This end piece closes a servo motor's 79.6 mm square body, whose corners beyond 25.7 mm from both centre lines, with a 5.5 mm inside radius, stay open for the mounting screws, carries the rear bearing under 238 N and supports the encoder and its cover. From its front face, on the shaft axis, a 42 mm body register lies 4.5 mm deep ahead and a seal ring bears at 34.7 to 36.8 mm radius; the 35 × 11 mm bearing sits from 3 mm ahead to 8 mm behind, must slide without creeping, and has a 35 × 1.5 mm O-ring round its middle and a spring washer needing 1.5 mm behind it. A 13.6 mm sleeve turns through the middle, M4 screws, which also earth the part, pass at (21.2, 35.4) mm and its quarter turns, cover screws (M3) enter at (35.4, 21.2) and its quarter turns, and the encoder carrier has a 41 mm bore, three M2.5 screws at 27 mm radius from 90° and a 1.8 mm peg at 27 mm, 0°; it gets splashed, and 50,000 are made yearly.

Bearing, encoder and body must share one axis, so I die-cast A380 and turn the fits from both sides. The outside is painted, with fits and screw seats masked.

- **Front:** a 4 mm long spigot enters the 42 mm register. The face outside it stays flat for the seal.
- **Seat:** 35 H6 lets the bearing slide. A groove 2 mm wide and 37.4 mm across holds the O-ring, which grips the bearing and stops creep, while grease on seat and ring lets the washer slide it; under the 238 N the bearing rests on the seat itself. The floor lies 9.5 mm behind the front face, leaving 1.5 mm for the washer.
- **Middle:** a 14.6 mm hole clears the sleeve by 0.5 mm all round.
- **Rear:** a 65 mm deck, 2.5 mm high, centres the cover. A 40.8 mm boss on it pilots the encoder carrier.
- **Weight:** the rim is 8.5 mm thick. Pockets 7.5 mm deep leave a 3.5 mm floor and six ribs, three of them widened for the M2.5 screws.

The model, in build123d:

```python
"""Rear bracket. Its front face is z = 0, and Z points to the rear.

BRACKET_Z, REAR_BEARING_Z, REAR_JOURNAL_END_Z and CREEP_RING_Z count from the motor's mounting face, 82 mm ahead of that.
"""

import math
from functools import cache
from build123d import *

FLANGE_T = 11
BODY, RELIEF, RELIEF_R, EDGE_R = 79.6, 25.7, 5.5, 0.6
CASING_L = 71
BRACKET_T = 8.5
BRACKET_Z = FLANGE_T + CASING_L
SCREW_FAR, SCREW_NEAR = 35.4, 21.2  # each corner has one bracket screw and one cover screw, in a pinwheel
FINE_DRAFT = 0.6
CAST_DRAFT = 1.5
CORE_DRAFT = 3
STOCK, LEAD_IN, PRESS, SLIP, MOULD_PLAY = 0.5, 0.5, 0.01, 0.02, 0.2
REAR_BEARING, REAR_BEARING_Z = (15, 35, 11, 21.4), 79  # 6202, clearance C3, floating
WAVE_GAP = 1.5
RIB_T = 4
POCKET_R = 1.5
POCKET_FLOOR_R = 0.8
REGISTER_D = 42
SPIGOT_L, SHAFT_HOLE_D = 4, 14.6
DECK_D, DECK_H, REAR_BOSS_D, REAR_BOSS_H = 65, 2.5, 41, 1.5
BRACKET_POCKET_OD, BRACKET_POCKET_ID, BRACKET_POCKET_H, BRACKET_RIBS, BRACKET_BOSS_D = 62, 44, 7.5, 6, 6.5
ORING_CORD = 1.5
ORING_GROOVE_W = 2
CREEP_RING_Z = REAR_BEARING_Z + REAR_BEARING[2] / 2  # an O-ring in the seat keeps the floating bearing from creeping
M4_CLEAR = 4.5
CARRIER_SCREW_R = 27
CARRIER_SCREW_ANGLE = 90
CLOCK_PEG_D = 2
COVER_SCREW = (3, 10, 5.5, 2, [(6, 0.5), (5.5, 0.7)])
CARRIER_SCREW = (2.5, 8, 4.5, 1.7, [(5, 0.5), (4.8, 0.6)])
ON_FLOOR = (Align.CENTER, Align.CENTER, Align.MIN)
QUARTERS = (0, 90, 180, 270)


def tan(degrees):
    return math.tan(math.radians(degrees))


def turned(point, degrees):
    """A point in the plane, turned about the motor axis."""
    c, s = math.cos(math.radians(degrees)), math.sin(math.radians(degrees))
    return point[0] * c - point[1] * s, point[0] * s + point[1] * c


BRACKET_SCREWS = [turned((SCREW_NEAR, SCREW_FAR), a) for a in QUARTERS]
COVER_SCREWS = [turned((SCREW_FAR, SCREW_NEAR), a) for a in QUARTERS]
CARRIER_SCREWS = [turned((CARRIER_SCREW_R, 0), CARRIER_SCREW_ANGLE + 120 * k) for k in range(3)]
CLOCK_PEG = (CARRIER_SCREW_R, 0)


def half_section(*points):
    """An outline of (radius, z) points, to revolve about Z."""
    with BuildSketch(Plane.XZ) as section:
        Polygon(*points, align=None)
    return section.sketch


def drafted(sketch, amount, angle):
    """A sketch extruded along Z, narrowing by the angle as it goes."""
    way = (0, 0, math.copysign(1, amount))
    with BuildPart() as prisms:
        for face in sketch.faces():
            with BuildPart() as prism:
                extrude(face, amount=abs(amount), dir=way)
                draft([f for f in prism.faces() if abs(f.normal_at().Z) < 0.1], Plane(face.center(), z_dir=way), angle)
    return prisms.part


def relief_corners(inset=0.0):
    """The room for a mounting bolt's head; its walls lean a little, as those of the motor's body do."""
    wall, far, lean = RELIEF - inset, RELIEF - inset + BODY, BODY * tan(FINE_DRAFT)
    return [(wall, wall), (far, wall - lean), (far, far), (wall - lean, far)]


def corner_relief(inset=0.0, z=0.0):
    with BuildSketch(Plane.XY.offset(z)) as relief:
        Polygon(*relief_corners(inset), align=None)
        fillet(relief.vertices().sort_by_distance((0, 0))[0], RELIEF_R + inset)
    return relief.sketch


def outline(inset=0.0, corner=EDGE_R, z=0.0):
    """The square body with a relief at each corner."""
    with BuildSketch(Plane.XY.offset(z)) as body:
        Rectangle(BODY - 2 * inset, BODY - 2 * inset)
        with PolarLocations(0, 4):
            add(corner_relief(inset), mode=Mode.SUBTRACT)
        fillet([v for v in body.vertices() if max(abs(v.X), abs(v.Y)) > BODY / 2 - inset - 0.01], corner)
    return body.sketch


REAR_JOURNAL_END_Z = REAR_BEARING_Z + REAR_BEARING[2]
REAR_SEAT_D, REAR_SEAT_FLOOR = REAR_BEARING[1] + SLIP / 2, REAR_JOURNAL_END_Z + WAVE_GAP - BRACKET_Z  # H6
CREEP_GROOVE_D, CREEP_GROOVE_Z = REAR_BEARING[1] + 2 * 0.8 * ORING_CORD, CREEP_RING_Z - ORING_GROOVE_W / 2 - BRACKET_Z


@cache
def bracket_casting():
    """The bracket as die-cast, with stock on both faces, spigots and seat."""
    deck, front = BRACKET_T + DECK_H, -SPIGOT_L - STOCK
    with BuildSketch(Plane.XY.offset(-STOCK)) as pockets:
        Circle(BRACKET_POCKET_OD / 2)
        Circle(BRACKET_POCKET_ID / 2, mode=Mode.SUBTRACT)
        with PolarLocations(0, BRACKET_RIBS, CARRIER_SCREW_ANGLE):
            Rectangle(BODY / 2, RIB_T, align=(Align.MIN, Align.CENTER), mode=Mode.SUBTRACT)
        with PolarLocations(0, len(CARRIER_SCREWS), CARRIER_SCREW_ANGLE):
            Rectangle(BODY / 2, BRACKET_BOSS_D - 1, align=(Align.MIN, Align.CENTER), mode=Mode.SUBTRACT)
        fillet(pockets.vertices(), 2 * POCKET_R)
    with BuildPart() as rooms:
        add(drafted(pockets.sketch, BRACKET_POCKET_H + STOCK, CORE_DRAFT))
        fillet(rooms.edges().group_by(Axis.Z)[-1], POCKET_FLOOR_R)
    with BuildPart() as casting:
        add(drafted(outline(z=BRACKET_T + STOCK), -BRACKET_T - 2 * STOCK, CAST_DRAFT))
        for d, start, end in ((REGISTER_D, -STOCK, front), (DECK_D, BRACKET_T + STOCK, deck + STOCK), (REAR_BOSS_D, deck + STOCK, deck + REAR_BOSS_H + STOCK)):
            with BuildSketch(Plane.XY.offset(start)):
                Circle(d / 2 + STOCK)
            extrude(amount=end - start, taper=CORE_DRAFT)
        add(rooms.part, mode=Mode.SUBTRACT)
        revolve(half_section((0, front), (REAR_SEAT_D / 2 - STOCK / 2, front), (REAR_SEAT_D / 2 - 1.5 * STOCK, REAR_SEAT_FLOOR - STOCK), (SHAFT_HOLE_D / 2 - STOCK, REAR_SEAT_FLOOR - STOCK),
                             (SHAFT_HOLE_D / 2 - 1.5 * STOCK, deck + REAR_BOSS_H + STOCK), (0, deck + REAR_BOSS_H + STOCK)), Axis.Z, mode=Mode.SUBTRACT)
        with BuildSketch(Plane.XY.offset(-STOCK)):
            with Locations(BRACKET_SCREWS):
                Circle(M4_CLEAR / 2 - STOCK / 2)
        extrude(amount=BRACKET_T + 2 * STOCK, taper=CAST_DRAFT, mode=Mode.SUBTRACT)
    return casting.part


def bracket_front_contour():
    """(radius, z) from the rim over the spigot into the bearing seat."""
    spigot, seat = REGISTER_D / 2 - PRESS, REAR_SEAT_D / 2
    return [(BODY, 0), (spigot, 0), (spigot, LEAD_IN - SPIGOT_L), (spigot - LEAD_IN, -SPIGOT_L), (seat + LEAD_IN, -SPIGOT_L), (seat, LEAD_IN - SPIGOT_L), (seat, REAR_SEAT_FLOOR),
            (SHAFT_HOLE_D / 2, REAR_SEAT_FLOOR)]


def bracket_rear_contour():
    """(radius, z) from the shaft hole over the carrier's pilot and the cover's spigot to the rim."""
    deck, boss, spigot = BRACKET_T + DECK_H, (REAR_BOSS_D - MOULD_PLAY) / 2, DECK_D / 2
    top = deck + REAR_BOSS_H
    return [(SHAFT_HOLE_D / 2, top), (boss - LEAD_IN, top), (boss, top - LEAD_IN), (boss, deck), (spigot - LEAD_IN, deck), (spigot, deck - LEAD_IN), (spigot, BRACKET_T), (BODY, BRACKET_T)]


@cache
def make_rear_bracket():
    with BuildPart() as bracket:
        add(bracket_casting())
        revolve(half_section(*bracket_front_contour(), *bracket_rear_contour()), Axis.Z, mode=Mode.INTERSECT)
        with Locations((0, 0, CREEP_GROOVE_Z)):
            Cylinder(CREEP_GROOVE_D / 2, ORING_GROOVE_W, align=ON_FLOOR, mode=Mode.SUBTRACT)
        for places, d in ((BRACKET_SCREWS, M4_CLEAR), (COVER_SCREWS, COVER_SCREW[0]), (CARRIER_SCREWS, CARRIER_SCREW[0]), ([CLOCK_PEG], CLOCK_PEG_D)):
            with Locations(places):
                Hole(d / 2)
    return bracket.part


result = make_rear_bracket()
```
